This shield closes the back of an 80 mm servo motor, carries the rear bearing and seats the encoder. Heights run rearward from its joint with the housing; y is up.

- Housing: 80 square, corners cut beyond 26, bore 74. M4 tie screws at (-21.5, 35.5) and quarter turns reach 6.2 past the joint.
- Bearing 6202 (35 x 11), front face at 3. A 3 thick cap, tapped M3 on a 50 circle at 45°, clamps its outer ring from the front.
- Circuit board, 67 diameter, ends at -2.4.
- Lead bush, 14 x 6, enters from the front at (1.5, 27.5).
- Encoder: bore 30, face at 17, two M3 screws 41.5 apart on the horizontal.
- Circlip behind the bearing sweeps 21.1.
- Cover: mouth 63 diameter, M3 screws at (22.5, 33) and quarter turns.

Bearing loads: 99 N radial, 220 N rearward. Splash-proof joint. 10,000 a year.

Hub, lugs, register and lead opening make this a die casting in A380, with the locating faces turned afterwards. The plate is 7 mm thick, which gives the tie screws their 6.2 mm of thread.

A 73.97 mm spigot centres it in the housing and has a groove for a 1.5 mm O-ring. Inside, a 69 mm recess clears the board by 1 mm all round. Recess, cap face and bearing seat are bored in one holding. The cap face is at 3.2 mm, so the bearing stands 0.2 mm proud and the cap always bears on it. The seat floor touches only outside 30 mm diameter, clear of the inner ring, and a 25 mm hole clears the circlip.

The hub rises to 17 mm with a 29.985 mm collar for the encoder. The lead opening leaves 0.7 mm round the bush and widens toward the front, where the bush enters. A 62.6 mm register centres the cover.

The part in build123d (millimetres):

```python
"""Rear shield."""

from math import cos, hypot, radians, sin, tan
from build123d import *

FRAME = 80
RELIEF, RELIEF_R = 26, 6  # the corners are cut away for the mounting screws
TIE = (-21.5, 35.5)  # four tie screws, turned on by quarters
CAST_DRAFT = 1.5
CORE_DRAFT = 3
ROOT_R = 0.6
LEAD_IN = 0.4
EDGE_BREAK = 0.3  # on the cut edges of the castings that a hand meets
FLANGE_T = 8
SHAFT_HOLE = 25
SPIGOT_H, SPIGOT_PLAY = 4.5, 0.03
ORING_GROOVE_W = 2
ORING_GROOVE_DEPTH = 1.15
ORING_OFFSET = 2.2
HOUSING_AT, HOUSING_L = FLANGE_T, 80
STATOR_BORE_FIT = 74
LEADS = (1.5, 27.5)
BUSH_W = 14
BUSH_T = 6
REAR_BEARING = (15, 35, 11, 21.7)
REAR_BEARING_AT = 91
SEAT_PLAY = 0.02
CAP_PCD = 50
CAP_HOLE = 3.4
CAP_NIP = 0.2  # the outer ring stands proud of its seat, by 0.05 if it is 0.12 narrow and the seat 0.03 deep: the cap always bears on the ring
CAP_SCREWS = 4  # driven from the encoder's side into the cap, crosswise to 0.4 N m
REAR_AT, REAR_T = HOUSING_AT + HOUSING_L, 7
REAR_RECESS_D, REAR_HUB_D, REAR_HUB_H = 69, 42, 17
ENCODER_COLLAR_D, ENCODER_COLLAR_H, LUG_PCD, LUG_D = 29.985, 2, 41.5, 8  # seat of a 48 mm kit encoder
ENCODER_SCREW_ANGLES, LUG_THREAD_L, LUG_DRILL_L = (0, 180), 7.5, 9.5
REAR_SEAT_MOUTH, REAR_SEAT_FLOOR = REAR_BEARING_AT - REAR_AT + CAP_NIP, REAR_BEARING_AT - REAR_AT + REAR_BEARING[2]
ABUTMENT_D, ABUTMENT_RELIEF = 30, 0.5
CAP_PAD_W, CAP_PAD_H = 7, 1  # under the heads of the cap's screws
REGISTER_D, REGISTER_W, REGISTER_H, REGISTER_GAP = 62.6, 2, 3.5, 36  # centres the cover
BUSH_PLAY = 0.7
COVER_SCREW = (22.5, 33)


def turned(points):
    """Half a section through the axis, from (radius, height) corners."""
    with BuildSketch(Plane.XZ) as half:
        Polygon(*points, align=None)
    return half.sketch


def quarters(point):
    x, y = point
    return [(x, y), (-y, x), (-x, -y), (y, -x)]


def polar(r, angle):
    return r * cos(radians(angle)), r * sin(radians(angle))


def lean(height, draft):
    return height * tan(radians(draft))


def edges_at(part, height, within=FRAME):
    """The edges that lie at one height, within a radius."""
    return [e for e in part.edges().filter_by(Plane.XY) if abs(e.center().Z - height) < 0.01 and hypot(e.center().X, e.center().Y) < within]


def rim(part, axis, station):
    """The outline of the largest flat face at a station on an axis."""
    faces = [f for f in part.faces().filter_by(axis) if abs(f.center().dot(axis.direction) - station) < 0.01]
    return max(faces, key=lambda f: f.area).outer_wire()


def frame_outline(across, edge_r):
    """The square with its four corners relieved."""
    with BuildSketch() as outline:
        Rectangle(across, across)
        with Locations(*quarters((RELIEF + FRAME / 2, RELIEF + FRAME / 2))):
            RectangleRounded(FRAME, FRAME, RELIEF_R, mode=Mode.SUBTRACT)
        fillet([v for v in outline.vertices() if min(abs(v.X), abs(v.Y)) < RELIEF + 0.01], edge_r)
    return outline.sketch


def spigot_section(bore, inside_d):
    """A shield's spigot with its O-ring groove, from the joint face up."""
    r, groove = (bore - SPIGOT_PLAY) / 2, bore / 2 - ORING_GROOVE_DEPTH
    low, high = ORING_OFFSET - ORING_GROOVE_W / 2, ORING_OFFSET + ORING_GROOVE_W / 2
    return [(inside_d / 2 - lean(SPIGOT_H, CORE_DRAFT), 0), (r, 0), (r, low), (groove, low), (groove, high), (r, high),
            (r, SPIGOT_H - LEAD_IN), (r - LEAD_IN, SPIGOT_H), (inside_d / 2, SPIGOT_H)]


def hub_outline():
    """The rear hub with two lugs for the encoder."""
    with BuildSketch() as hub:
        Circle(REAR_HUB_D / 2)
        with Locations(*[polar(LUG_PCD / 2, a) for a in ENCODER_SCREW_ANGLES]):
            Circle(LUG_D / 2)
        fillet([v for v in hub.vertices() if abs(hypot(v.X, v.Y) - REAR_HUB_D / 2) < 0.01], 1.5)
    return hub.sketch


CAP_SCREW_ANGLES = [360 / CAP_SCREWS * (k + 0.5) for k in range(CAP_SCREWS)]
CAP_SCREW_PLACES = [polar(CAP_PCD / 2, a) for a in CAP_SCREW_ANGLES]


def rear_shield_body():
    """The shield before it is bored and tapped."""
    collar_r, top = ENCODER_COLLAR_D / 2, REAR_HUB_H + ENCODER_COLLAR_H
    with BuildPart() as shield:
        extrude(frame_outline(FRAME, 1), REAR_T, taper=CAST_DRAFT)
        revolve(turned([(0, 0), *[(r, -z) for r, z in spigot_section(STATOR_BORE_FIT, REAR_RECESS_D)[1:-1]], (0, -SPIGOT_H)]), Axis.Z)
        extrude(Pos(0, 0, REAR_T) * hub_outline(), REAR_HUB_H - REAR_T, taper=CAST_DRAFT)
        fillet(edges_at(shield, REAR_T, within=REGISTER_D / 2), ROOT_R)
        revolve(turned([(0, REAR_HUB_H), (collar_r, REAR_HUB_H), (collar_r, top - LEAD_IN), (collar_r - LEAD_IN, top), (0, top)]), Axis.Z)
        # Register for the cover, open at the lead bush
        with BuildSketch(Plane.XY.offset(REAR_T)):
            Circle(REGISTER_D / 2)
            Circle(REGISTER_D / 2 - REGISTER_W, mode=Mode.SUBTRACT)
            Rectangle(REGISTER_GAP, FRAME, align=(Align.CENTER, Align.MIN), mode=Mode.SUBTRACT)
        extrude(amount=REGISTER_H, taper=5)
        with BuildSketch(Plane.XY.offset(REAR_T)), PolarLocations(CAP_PCD / 2, CAP_SCREWS, start_angle=CAP_SCREW_ANGLES[0]):
            Rectangle(REGISTER_D - REGISTER_W - CAP_PCD, CAP_PAD_W)
        extrude(amount=CAP_PAD_H, taper=5)
        # Opening for the lead bush, wider on the side from which that enters
        with BuildSketch(Plane.XY.offset(REAR_T)), Locations(LEADS):
            RectangleRounded(BUSH_W + 2 * BUSH_PLAY, BUSH_T + 2 * BUSH_PLAY, 2)
        extrude(amount=-REAR_T, taper=-2 * CORE_DRAFT, mode=Mode.SUBTRACT)
    return shield.part


seat_r, mouth, floor, top = (REAR_BEARING[1] + SEAT_PLAY) / 2, REAR_SEAT_MOUTH, REAR_SEAT_FLOOR, REAR_HUB_H + ENCODER_COLLAR_H
recess_r = REAR_RECESS_D / 2
with BuildPart() as shield:
    add(rear_shield_body())
    # Bored in one holding: the recess round the board, the face for the cap, and the bearing seat, relieved so that only the outer ring bears
    revolve(turned([(0, -SPIGOT_H), (recess_r + LEAD_IN, -SPIGOT_H), (recess_r, LEAD_IN - SPIGOT_H), (recess_r, mouth - LEAD_IN), (recess_r - LEAD_IN, mouth),
                    (seat_r + LEAD_IN, mouth), (seat_r, mouth + LEAD_IN), (seat_r, floor), (ABUTMENT_D / 2, floor),
                    (ABUTMENT_D / 2, floor + ABUTMENT_RELIEF), (SHAFT_HOLE / 2, floor + ABUTMENT_RELIEF), (SHAFT_HOLE / 2, top), (0, top)]), Axis.Z, mode=Mode.SUBTRACT)
    with BuildSketch():
        with Locations(*quarters(TIE)):
            Circle(4 / 2)
        with Locations(*quarters(COVER_SCREW)):
            Circle(3 / 2)
        with Locations(*CAP_SCREW_PLACES):
            Circle(CAP_HOLE / 2)
    extrude(amount=REAR_T + CAP_PAD_H, mode=Mode.SUBTRACT)
    for d, depth in ((3, LUG_THREAD_L), (2.5, LUG_DRILL_L)):
        with BuildSketch(Plane.XY.offset(REAR_HUB_H)), Locations(*[polar(LUG_PCD / 2, a) for a in ENCODER_SCREW_ANGLES]):
            Circle(d / 2)
        extrude(amount=-depth, mode=Mode.SUBTRACT)
    chamfer(rim(shield, Axis.Z, REAR_T).edges(), EDGE_BREAK)

result = shield.part
```
